Frame and oil case of a dial indexer, 600 a year, indoors. Datum: dial axis, machine bed at z 0. All hole circles straddle the axes.

- Camshaft: along x at y −110, in two Ø68 sleeves with axis z 81, seated at x ±85, four M6 each on Ø83; cam Ø110 × 86.
- Fixed post, from below: Ø80 pilot, Ø120 × 12 foot, eight M6 on Ø100, 7.3 kN down.
- Turret: Ø158 over its rollers, seal 160 × 180 × 12. Its flange turns above z 167.5.
- Gearhead plate at x 110: M8 at y 41, z 80 ± 57.5 and y −36, z 80 ± 40; Ø8 dowels at y 41 and −36, z 80; 103 N·m.
- Sensor bracket at x −110: M5 at y −30 and −14, z 80.
- Bed: eight M8 on Ø220.
- Fixed tooling: eight M8 on Ø220 in the top face, z 160.

Cam and turret enter from above. Oil stands at z 80. Rollers must be inspectable.

The housing holds two crossing axes 110 mm apart, takes 7.3 kN from the post and keeps the oil in. I choose a one-piece sand casting in grey iron, hollowed by a single core. At 600 a year, milling it from a 220 × 290 × 167 mm block would turn most of the metal into chips. One piece also keeps joints out of the bearing bores, which are all cut in one set-up.

Cam and turret go in through a Ø168 throat, 5 mm clear of the rollers all round. The walls round the cam are 12 mm thick. The side walls are 22 mm, because the plate's M8 holes are drilled nearly 19 mm deep and must not reach the oil. Round the post a boss raises the floor to z 30. Without it, only 5 mm of iron would lie above the foot's recess, too little for the M6 threads. A Ø60 window at the back shows the rollers.

The part in FreeCAD (millimetres):

```python
"""Housing."""

import math
import FreeCAD as App
import Part
from FreeCAD import Vector

PITCH = {2.5: 0.45, 3: 0.5, 4: 0.7, 5: 0.8, 6: 1, 8: 1.25, 10: 1.5, 16: 1.5}  # ISO 261; M16 is fine
TAP_DRILL = {2.5: 2.05, 3: 2.5, 4: 3.3, 5: 4.2, 6: 5, 8: 6.8, 10: 8.5, 16: 14.5}
DOWEL = (8, 20)
TABLE_SEAL = (160, 180, 12)
CENTRES, SHAFT_HEIGHT = 110, 80
BODY, BODY_HEIGHT, BODY_FRONT, BODY_BEVEL = 220, 160, -50, 55
CAM_BOX, CAM_BOX_FRONT, CAM_BOX_BOTTOM, CAM_BOX_TOP, CAM_BOX_CHAMFER = 170, -180, 5, 157, 2
BOSS_D, BOSS_TOP = 200, 167
WALL, DECK, BACK_WALL, SIDE_WALL = 12, 18, 18, 22
THROAT_D, SLEEVE_BOSS_D, CAST_FILLET, CHAMBER_FILLET = 168, 90, 4, 6
FLOOR_BOSS_D, FLOOR_BOSS_TOP, CHAMBER_FLARE, CHAMBER_BEVEL, CHAMBER_CORNER = 130, 30, (-53, -22), 40, 8
BODY_HOLE_CIRCLE, TOOLING_THREAD = 220, (8, 12)  # size and depth; they also take long-shank eye bolts on spacers 25 high, clear of the flange
TABLE_SEAL_SUNK = 3  # both of the seal's lips run below the flange's grinding relief
PLUG_D, PLUG_X, PLUG_RISE = 16, 50, 55  # DIN 906 M16x1.5 filler and drain
GLASS_D, GLASS_DEPTH = 30, 8
WINDOW_D = 60
COVER_SCREWS = 68
BREATHER_THREAD = (10, 8)
BREATHER_Z = 133
SLEEVE_D = 68
SLEEVE_IN = 58
SLEEVE_FLANGE_D = 97
SLEEVE_CIRCLE = 83
ECCENTRIC = 1
SLEEVE_MARK = (2, 1)
BRACKET_Y = -49
BRACKET_SCREWS = (19, 35)
FOOT_D = 120
FOOT_TOP = 13
FOOT_CIRCLE = 100
POST_PILOT = 80
COLLAR_BOTTOM = 138
PLATE_BACK_SCREWS = [(41, 57.5), (41, -57.5)]  # y, and height over the camshaft
PLATE_FRONT_SCREWS = [(-36, 40), (-36, -40)]
PLATE_SCREWS = PLATE_BACK_SCREWS + PLATE_FRONT_SCREWS
PLATE_DOWELS = [(41, 0), (-36, 0)]


def pos(x, y, z=0):
    """A place that is only moved."""
    return App.Placement(Vector(x, y, z), App.Rotation())


def seat(origin, axis, across=(1, 0, 0)):
    """A place whose z lies along axis and whose x lies along across."""
    x, z = Vector(*across), Vector(*axis)
    return App.Placement(Vector(*origin), App.Rotation(x, z.cross(x), z, "ZXY"))


def on_circle(d, angles, z=0, down=False):
    """Places on a hole circle."""
    out = App.Placement(Vector(d / 2, 0, z), App.Rotation(Vector(1, 0, 0), 180 if down else 0))
    return [App.Placement(Vector(), App.Rotation(Vector(0, 0, 1), a)) * out for a in angles]


def between(count):
    """Evenly spaced angles that straddle the x axis."""
    return [360 * (k + 0.5) / count for k in range(count)]


def rounded_face(corners):
    """Face of a polygon, from the corners' points and radii."""
    path = []
    for k, (point, radius) in enumerate(corners):
        if not radius:
            path.append([point])
            continue
        back = (corners[k - 1][0] - point).normalize()
        ahead = (corners[(k + 1) % len(corners)][0] - point).normalize()
        half = back.getAngle(ahead) / 2
        reach = radius / math.tan(half)
        middle = point + (back + ahead).normalize() * (radius / math.sin(half) - radius)
        path.append([point + back * reach, middle, point + ahead * reach])
    edges = []
    for k, stretch in enumerate(path):
        if len(stretch) == 3:
            edges.append(Part.Arc(*stretch).toShape())
        edges.append(Part.makeLine(stretch[-1], path[(k + 1) % len(path)][0]))
    return Part.Face(Part.Wire(edges))


def half_section(*corners):
    """Outline of a turned piece: (diameter, station), with a third size for a radius."""
    return rounded_face([(Vector(c[0] / 2, 0, c[1]), c[2] if len(c) == 3 else 0) for c in corners])


def blind_hole(d, depth, drill, drill_depth):
    """A tapped or reamed hole down from z = 0, with its pilot hole and drill point."""
    section = half_section((0, 0), (d, 0), (d, -depth), (drill, -depth), (drill, -drill_depth), (0, -drill_depth - 0.18 * drill))
    return section.revolve(Vector(), Vector(0, 0, 1), 360)


def tap(places, d, depth):
    hole = blind_hole(d, depth, TAP_DRILL[d], depth + 2 * PITCH[d])
    return [hole.transformed(place.toMatrix()) for place in places]


def drill(places, d, depth):
    hole = Part.makeCylinder(d / 2, depth, Vector(0, 0, -depth))
    return [hole.transformed(place.toMatrix()) for place in places]


def lead_in(mouth, d, size):
    return Part.makeCone(d / 2, d / 2 + size, size, Vector(0, 0, -size)).transformed(mouth.toMatrix())


def cast_boss(d, wall, top):
    """A boss that stands on a cast wall, with its fillets."""
    foot, behind = d + 2 * CAST_FILLET + 1, wall + math.copysign(1, wall - top)
    section = half_section((0, behind), (foot, behind), (foot, wall), (d, wall, CAST_FILLET), (d - 1, top, 2), (0, top))
    return section.revolve(Vector(), Vector(0, 0, 1), 360)


def body_plan():
    half, back = BODY / 2, BODY / 2 - BODY_BEVEL
    right = [(CAM_BOX / 2, -CENTRES), (CAM_BOX / 2, BODY_FRONT), (half, BODY_FRONT), (half, back), (back, half)]
    points = [Vector(x, y, 0) for x, y in right + [(-x, y) for x, y in right[::-1]]]
    return Part.Face(Part.makePolygon(points + points[:1]))


SLEEVE_SEATS = [seat((side * CAM_BOX / 2, -CENTRES, SHAFT_HEIGHT + ECCENTRIC), (side, 0, 0), (0, 0, -1)) for side in (-1, 1)]
INDEX_MARKS = [side * pos(-SLEEVE_FLANGE_D / 2 - SLEEVE_MARK[0], 0) for side in SLEEVE_SEATS]
PLUG_SEATS = [seat((side * PLUG_X, CAM_BOX_FRONT, SHAFT_HEIGHT - side * PLUG_RISE), (0, -1, 0)) for side in (-1, 1)]
GLASS_SEAT = seat((0, CAM_BOX_FRONT, SHAFT_HEIGHT), (0, -1, 0))
COVER_SEAT = seat((0, BODY / 2, SHAFT_HEIGHT), (0, 1, 0))
BREATHER_SEAT = seat((0, BODY / 2, BREATHER_Z), (0, 1, 0))
PLATE_SEAT = seat((BODY / 2, 0, SHAFT_HEIGHT), (1, 0, 0), (0, 1, 0))
BRACKET_SEAT = seat((-BODY / 2, BRACKET_Y, SHAFT_HEIGHT), (-1, 0, 0), (0, 1, 0))
COVER_HOLES = [pos(x * COVER_SCREWS / 2, y * COVER_SCREWS / 2) for x in (-1, 1) for y in (-1, 1)]


def make_oil_chamber():  # the housing's core
    floor, roof = DECK, BODY_HEIGHT - DECK
    bay, side, back = CAM_BOX / 2 - WALL, BODY / 2 - SIDE_WALL, BODY / 2 - BACK_WALL
    right = [(bay, CAM_BOX_FRONT + WALL), *zip((bay, side), CHAMBER_FLARE), (side, back - CHAMBER_BEVEL), (side - CHAMBER_BEVEL, back)]
    outline = right + [(-x, y) for x, y in right[::-1]]
    core = rounded_face([(Vector(x, y, floor), CHAMBER_CORNER) for x, y in outline]).extrude(Vector(0, 0, roof - floor))
    core = core.makeFillet(CHAMBER_FILLET, [e for e in core.Edges if e.BoundBox.ZLength < 1])
    core = core.cut(cast_boss(FLOOR_BOSS_D, floor, FLOOR_BOSS_TOP))
    for place in SLEEVE_SEATS:
        core = core.cut(cast_boss(SLEEVE_BOSS_D, -WALL, SLEEVE_IN - CAM_BOX / 2).transformed(place.toMatrix()))
    return core.removeSplitter()


TOP_SEAT, FOOT_SEAT = pos(0, 0, BOSS_TOP), App.Placement(Vector(), App.Rotation(Vector(1, 0, 0), 180))
HOUSING_BORES = [  # mouth, diameter, depth; seats are H7, the seal's H8
    (TOP_SEAT, THROAT_D, BOSS_TOP - COLLAR_BOTTOM), (TOP_SEAT, TABLE_SEAL[1], TABLE_SEAL[2] + TABLE_SEAL_SUNK),
    (FOOT_SEAT, POST_PILOT, FLOOR_BOSS_TOP + 1), (FOOT_SEAT, FOOT_D + 2, FOOT_TOP), *[(side, SLEEVE_D, CAM_BOX / 2) for side in SLEEVE_SEATS],
    (GLASS_SEAT, GLASS_D - 6, WALL + 1), (GLASS_SEAT, GLASS_D, GLASS_DEPTH), (COVER_SEAT, WINDOW_D, BACK_WALL + 1)]
HOUSING_LEAD_INS = [(TOP_SEAT, TABLE_SEAL[1]), (pos(0, 0, FOOT_TOP) * FOOT_SEAT, POST_PILOT), *[(side, SLEEVE_D) for side in SLEEVE_SEATS]]
HOUSING_THREADS = [  # places, size, depth
    (PLUG_SEATS, PLUG_D, WALL + CHAMBER_FILLET - 1),
    (on_circle(BODY_HOLE_CIRCLE, between(8), BODY_HEIGHT), *TOOLING_THREAD),
    (on_circle(BODY_HOLE_CIRCLE, between(8), 0, down=True), *TOOLING_THREAD),
    (on_circle(FOOT_CIRCLE, between(8), FOOT_TOP, down=True), 6, 12),
    ([side * hole for side in SLEEVE_SEATS for hole in on_circle(SLEEVE_CIRCLE, between(4))], 6, 10),
    ([COVER_SEAT * hole for hole in COVER_HOLES], 6, 13),
    ([BREATHER_SEAT], BREATHER_THREAD[0], BACK_WALL + CHAMBER_FILLET),
    ([PLATE_SEAT * pos(*hole) for hole in PLATE_SCREWS], 8, 15),
    ([BRACKET_SEAT * pos(along, 0) for along in BRACKET_SCREWS], 5, 11)]

chamber = make_oil_chamber()
body = body_plan().extrude(Vector(0, 0, BODY_HEIGHT))
cam_box = Part.makeBox(CAM_BOX, -CENTRES - CAM_BOX_FRONT, CAM_BOX_TOP - CAM_BOX_BOTTOM, Vector(-CAM_BOX / 2, CAM_BOX_FRONT, CAM_BOX_BOTTOM))
front_edges = [e for e in cam_box.Edges
               if abs(e.CenterOfMass.y - CAM_BOX_FRONT) < 0.01 and e.CenterOfMass.z > CAM_BOX_BOTTOM + 1]
cam_box = cam_box.makeChamfer(CAM_BOX_CHAMFER, front_edges)
boss = Part.makeCylinder(BOSS_D / 2, BOSS_TOP - BODY_HEIGHT, Vector(0, 0, BODY_HEIGHT))
boss = boss.rotated(Vector(), Vector(0, 0, 1), -31)  # the seam falls in a corner that the plan trims off
boss = boss.common(body_plan().extrude(Vector(0, 0, BOSS_TOP + 1)))
housing = body.fuse([cam_box, boss]).removeSplitter()
housing = housing.cut(chamber)
for mouth, d, depth in HOUSING_BORES:
    housing = housing.cut(drill([mouth], d, depth))
for mouth, d in HOUSING_LEAD_INS:
    housing = housing.cut(lead_in(mouth, d, 1))
for places, d, depth in HOUSING_THREADS:
    housing = housing.cut(tap(places, d, depth))
housing = housing.cut(drill([PLATE_SEAT * pos(*hole) for hole in PLATE_DOWELS], DOWEL[0], DOWEL[1] / 2 + 1))  # H7
housing = housing.cut(drill(INDEX_MARKS, *SLEEVE_MARK))

result = housing.removeSplitter()
Part.show(result)
```
